A robot's upper arm is clothed in two half shells; this is the half that faces the body. Datum: the shoulder joint's centre, x away from the body, z up the hanging arm.

- It covers z = −42 to about −210 and meets the other half at x = 0. That half has M3 inserts at (y, z) = (±11, −54) and (±28, −173).
- Inside, a 40 mm wide metal strip has its outer face at x = −25 from z = −87 to −117. Higher up it has 9.3 mm holes in line with the upper inserts. The shell is to be located on this strip.
- A loose hood sits on the top edge: 37 mm toward the body, ±45 mm fore and aft, 18 mm corners. It is held by 8 × 3 mm magnets at x = −20.5, y = ±36.8.
- At the lower end a 55 mm drum turns inside.
- Nothing beyond x = −45.
- Visible, in the robot's orange; 200 a year.

At 200 a year a mould for a shell with pads and screw wells inside doesn't pay. I print it in PA12 powder, fill it and paint it. The wall is 2 mm.

The screws go in from this side, since it faces the body and hides them. Their heads sink in 6 mm wells and seat 4 mm from the joint, so M3 × 10 screws reach 6 mm into the inserts. The bosses are 9 mm, and the upper two pass through the strip's holes.

Stepped pads near z = −111 take the strip between them with 0.15 mm of play on each side, and two ribs rest on its outer face. So the metal locates the shell, and the lower end stays centred on the drum, with 1.5 mm of room where it is closest.

The top edge has two pockets, 3 mm deep, into which the hood's magnets are glued. The side toward the body tapers to x = −31 at the elbow.

The model, in build123d:

```python
"""Inner arm cover."""

import functools
import math
from collections import namedtuple
from build123d import *

UPPER_COVER = [(-211, -31, 31, 35, 13, 0.3), (-150, -34, 31, 40, 15, 0.3), (-70, -38, 31, 45, 18, 0.35), (-35, -37, 30, 45, 18, 0.5),
               (0, -35, 27, 43, 18, 0.8), (20, -31, 24, 39, 18, 1), (32, -25, 18, 33, 16, 1), (40, -16, 9, 22, 11, 1), (43, -7, 0, 10, 3, 1)]
COVER_WALL = 2
HOOD_Z, UPPER_SCREWS = -42, [(-11, -54), (11, -54), (-28, -173), (28, -173)]
PITCHES = {2: 0.4, 2.5: 0.45, 3: 0.5, 4: 0.7, 5: 0.8, 6: 1}
HOOD_MAGNETS = [(-20.5, -36.8), (-20.5, 36.8)]
TWIST_Z = 96
TWIST_HALF = 23
LINK_T = 2
LINK_W = 40
SADDLE_Z, SADDLE_PLAY = (-113, -109), 0.15  # the arm covers' stepped pads, which take the link's lower end between them


def blend(rows, at):
    """The row at any place, on curves that pass through the given rows and never overshoot them."""
    rates = [[(v - u) / (b[0] - a[0]) for u, v in zip(a, b)] for a, b in zip(rows, rows[1:])]
    slopes = [rates[0], *([2 * p * q / (p + q) if p * q > 0 else 0 for p, q in zip(a, b)] for a, b in zip(rates, rates[1:])), rates[-1]]
    k = max(0, min(len(rows) - 2, sum(r[0] <= at for r in rows) - 1))
    h = rows[k + 1][0] - rows[k][0]
    t = (at - rows[k][0]) / h
    return [(1 + 2 * t) * (1 - t) ** 2 * a + t * (1 - t) ** 2 * h * p + t * t * (3 - 2 * t) * b + t * t * (t - 1) * h * q
            for a, b, p, q in zip(rows[k], rows[k + 1], slopes[k], slopes[k + 1])][1:]


def steps(a, b, count):
    return [a + (b - a) * k / count for k in range(count + 1)]


def slab(x, y, z):
    """A box between the given pairs of coordinates."""
    return Solid.make_box(*(abs(b - a) for a, b in (x, y, z)), Plane((min(x), min(y), min(z))))


def facets(z, x0, x1, y0, y1, cut, bulge=0):
    """A level rectangle with cut corners, which bulge from flat (0) to a quarter circle (1)."""
    edges, corners = [], [(x1, y1, -1, -1), (x0, y1, 1, -1), (x0, y0, 1, 1), (x1, y0, -1, 1)]
    ends = [[Vector(x, y + b * cut, z), Vector(x + a * cut, y, z)][::1 if a == b else -1] for x, y, a, b in corners]
    for k, (x, y, a, b) in enumerate(corners):
        inset = cut * (0.5 - 0.207 * bulge)
        edges.append(Edge.make_three_point_arc(ends[k][0], (x + a * inset, y + b * inset, z), ends[k][1]) if bulge else Edge.make_line(*ends[k]))
        edges.append(Edge.make_line(ends[k][1], ends[(k + 1) % 4][0]))
    return Wire(edges)


@functools.cache
def upper_body(depth=0):
    """The left upper arm, depth under its skin."""
    wires = []
    for z in [*steps(UPPER_COVER[0][0] - depth, 14, 20), 23, 30.5, 36.5, 40.5, UPPER_COVER[-1][0]]:
        x0, x1, half, cut, bulge = blend(UPPER_COVER, z)
        lean = math.atan2(blend(UPPER_COVER, z - 0.5)[2] - half, 0.5) if z > 0 else 0
        side = depth * math.cos(lean)
        wires.append(facets(z - depth * math.sin(lean), x0 + side, x1 - side, side - half, half - side, cut - side * (0.6 + 0.4 * bulge), bulge))
    return Solid.make_loft(wires)


X = Vector(1, 0, 0)
Z = Vector(0, 0, 1)
CUT, KEEP = Mode.SUBTRACT, Mode.INTERSECT
Drill = namedtuple("Drill", "at way d depth kind", defaults=["through"])  # kind: through, fit (drilled to size), flat, blind, ream, tap, blind tap, sunk


def rod(at, way, d, length):
    return Solid.make_cylinder(d / 2, length, Plane(at, z_dir=way))


def drill(holes):
    """Cuts holes into the part that is being built. A blind thread is drilled two and a half pitches deeper."""
    tools = []
    for at, way, d, depth, kind in holes:
        at, way = Vector(at), Vector(way)
        tools.append(rod(at, way, d, depth))
        if kind == "blind tap":
            d, depth = d - PITCHES[d], depth + 2.5 * PITCHES[d]
            tools.append(rod(at, way, d, depth))
        if kind.startswith("blind"):
            tools.append(Solid.make_cone(d / 2, 0, 0.3 * d, Plane(at + way * depth, z_dir=way)))
        if kind == "sunk":
            tools.append(Solid.make_cone(d, d / 2, d / 2, Plane(at, z_dir=way)))
    add(tools, mode=CUT)


def down(points, top, d, depth, kind="through"):
    """Holes that go down from the height top."""
    return [Drill((x, y, top), -Z, d, depth, kind) for x, y in points]


MAGNET_D = 8
MAGNET_T = 3
side = -1

outside, inside = upper_body(), upper_body(COVER_WALL)
with BuildPart() as half:
    add(outside)
    with BuildPart(mode=CUT):
        add(inside)
        add([rod((0, y, z), X * side, 9, 50) for y, z in UPPER_SCREWS], mode=CUT)
        add([slab((side * (TWIST_HALF + LINK_T), side * 50), (y - 3, y + 3), (-TWIST_Z + 2, -TWIST_Z + 6)) for y in (-14, 14)], mode=CUT)
        for x, y in ((TWIST_HALF + LINK_T, LINK_W / 2 - 3), (TWIST_HALF + 0.3, LINK_W / 2 + SADDLE_PLAY)):
            add([slab((side * x, side * 50), (way * y, way * (LINK_W / 2 + 3)), SADDLE_Z) for way in (-1, 1)], mode=CUT)
        add([rod((x, y, HOOD_Z + 1), -Z, MAGNET_D + 3, 7) for x, y in HOOD_MAGNETS], mode=CUT)
    add(slab((0, side * 60), (-60, 60), (-300, HOOD_Z)), mode=KEEP)
    drill([Drill((0, y, z), X, 4, 9) for y, z in UPPER_SCREWS] if side > 0 else
          [Drill((x, y, z), -X, d, 50) for y, z in UPPER_SCREWS for x, d in ((0, 3.4), (-4, 6))] + down(HOOD_MAGNETS, HOOD_Z, MAGNET_D + 0.1, MAGNET_T))

result = half.part
```
